Dispensing force in a syringe tool comes from this nut, which turns with the motor and drives a screw that can't turn.

- Screw: rolled 1/4-20 Acme, stainless steel 303, greased.
- Seat: a 9.5 mm H7 bore in a brass sleeve, 13 mm outside. From its upper shoulder it is cylindrical for 16 mm, then opens to 9.7 mm for another 15.5 mm. The shoulder's opening is 7.5 mm.
- Force: 215 N at 10 mm/s, up to 400 N at a stall, always pushing the nut onto the shoulder when dispensing.
- Torque: up to 0.25 N m from the sleeve.
- It wears, so the depot must be able to push it out and fit another.
- The motor warms it; play and fit must stay.
- 300 a year, plus spares.

Phosphor bronze runs well on stainless steel with grease, and grows with heat much as the screw does, so the play stays. A plastic nut would grow several times as much.

At 16 mm long, the nut fills the cylindrical seat and holds 12.6 turns of thread. With a 5.1 mm core, each turn bears on 11 mm², so 215 N gives about 1.5 MPa. Rubbing speed is 0.14 m/s; the product, 0.2 MPa·m/s, is mild for greased bronze.

The outside is a plain 9.53 mm cylinder to js7. Against H7 it is always at least 0.0075 mm tight. That gives roughly 14 MPa and, at a friction of 0.12, about 3.5 N m: ample for 0.25 N m, and no key or glue is needed, so a drift can still push it out.

The end that goes in first tapers by 0.3 mm over 1 mm to start the press straight. Both ends of the thread are chamfered. Seat and core are turned together before tapping.

CAD program (build123d, mm):

```python
"""Drive nut. z = 0 is its lower end; the upper end, at z = NUT_L, goes in first and meets the sleeve's shoulder."""

from build123d import *

NUT_SEAT = 9.5
NUT_L = 16
NUT_D, NUT_LEAD_IN = NUT_SEAT + 0.03, (0.3, 1)  # js7, pressed in
SCREW_D = 6.35


def half_section(points):
    """The (radius, height) outline of a round piece, ready to revolve about Z."""
    with BuildSketch(Plane.XZ) as shape:
        with BuildLine():
            Polyline(*points, close=True)
        make_face()
    return shape.sketch


NUT_OUTSIDE = [(NUT_D / 2 - NUT_LEAD_IN[0], NUT_L), (NUT_D / 2, NUT_L - NUT_LEAD_IN[1]), (NUT_D / 2, 0)]

with BuildPart() as nut:
    revolve(half_section([(0, NUT_L), *NUT_OUTSIDE, (0, 0)]), Axis.Z)
    with Locations((0, 0, NUT_L), Location((0, 0, 0), (180, 0, 0))):
        CounterSinkHole(SCREW_D / 2, SCREW_D / 2 + 0.2, counter_sink_angle=90)

result = nut.part
```
